- The moving half of a cabinet door hinge; two hinges carry each door.
- Datum: the pin axis and the hinge's mid-height. x runs toward the door, y forward.
- Pin: 6 mm. The fixed half leaves a space 19.5 high for this part's knuckle.
- Fixed half's plate: x 3 to 6, running 25 back from the pin.
- Door edge: its mounting face is at y 20.6 and starts at x 14.4. Two M3 countersunk screws at x 30, 12 above and below the middle.
- The cabinet's front frame has a corner at x 8.9, y 3, which must stay clear.
- The door swings at least 110 degrees. The hinge must also end the swing.
- Past that end, a 30 N push at the latch, 457 from the pin, is shared by two hinges.
- Quantity: 4,000 a year. Indoors, wiped with alcohol.

Bending past the stop sizes this leaf. Each hinge takes 15 N, and at the screw line that is 15 x 427 = 6,405 N mm. The leaf is 38 mm high, but two 6.5 mm countersinks leave 25. At 3.04 mm thick the stress is 166 MPa, below the 205 or so at which 304 yields. A 2 mm leaf would reach 384.

From the door's face the leaf turns back toward the pin, leaning 15 degrees, and passes the frame's corner with over 1.5 mm to spare. The outside of that elbow is also the stop: at 211 degrees it lands on the fixed plate, 22 mm from the pin, so no extra part is needed.

The blank is laser cut, curled and bent. The curl covers 285 degrees with a 6.1 mm bore, 0.1 over the pin. The knuckle is 19 mm high, leaving 0.25 at each end. Bends have an inside radius of one thickness.

The part in build123d (millimetres):

```python
"""Door leaf. The pin lies along z. Here y runs backward, against the brief's: the door's mounting face is at y = -20.6."""

from math import cos, radians, sin, tan
from build123d import *

T = 6
M3_CLEAR = 3.4
SEAT_D = {3: 6.5, 4: 9.2}
GAP = 5.6
DOOR_FACE = -GAP - T
LEAF_H = 38
LEAF_T = 3.04
LEAF_SCREW_Z = 12
LEAF_SLANT = 15
KNUCKLE_R = 3.05
KNUCKLE_H = 19
CURL = 285
NOTCH = 6.5
PIN_Y = 3
LEAF_RISE = PIN_Y - DOOR_FACE + T  # from the pin to the door's mounting face
DOOR_LEAF_L = 36.5
DOOR_LEAF_SCREW = 30


def span(x0, x1, y0, y1, r=0):
    """A rectangle between its limits."""
    with BuildSketch(mode=Mode.PRIVATE) as s, Locations(((x0 + x1) / 2, (y0 + y1) / 2)):
        RectangleRounded(abs(x1 - x0), abs(y1 - y0), r) if r else Rectangle(abs(x1 - x0), abs(y1 - y0))
    return s.sketch


def strip(points, t, r):
    """The section of a strip t thick along its middle line, bent to the inside radius r."""
    with BuildSketch(mode=Mode.PRIVATE) as s:
        with BuildLine():
            FilletPolyline(*points, radius=r + t / 2)
        trace(line_width=t)
    return s.sketch


def knuckle(way):
    """The section of a curl round the pin, from +x on, counter-clockwise (1) or clockwise (-1)."""
    with BuildSketch(mode=Mode.PRIVATE) as s:
        with BuildLine():
            CenterArc((0, 0), KNUCKLE_R + LEAF_T / 2, 0, way * CURL)
        trace(line_width=LEAF_T)
    return s.sketch


def door_leaf_line():
    """The leaf's middle line: its tip, the elbow, and the shoulder beside the knuckle."""
    r, y, a = KNUCKLE_R + LEAF_T / 2, -LEAF_RISE - LEAF_T / 2, radians(LEAF_SLANT)
    return [(DOOR_LEAF_L, y), (r / cos(a) - y * tan(a), y), (r * cos(a) + NOTCH * sin(a), r * sin(a) - NOTCH * cos(a))]


t = LEAF_T
with BuildPart() as p:
    with BuildSketch():
        add(strip(door_leaf_line(), t, t))
    extrude(amount=LEAF_H / 2, both=True)
    with BuildSketch():
        add([knuckle(1), span(KNUCKLE_R, KNUCKLE_R + t, -NOTCH - 1, 0)], rotation=LEAF_SLANT)
    extrude(amount=KNUCKLE_H / 2, both=True)
    with Locations(Plane.XZ.offset(LEAF_RISE + t)), Locations([(DOOR_LEAF_SCREW, s * LEAF_SCREW_Z) for s in (1, -1)]):
        CounterSinkHole(M3_CLEAR / 2, SEAT_D[3] / 2, t + 1, 90)

result = p.part
```
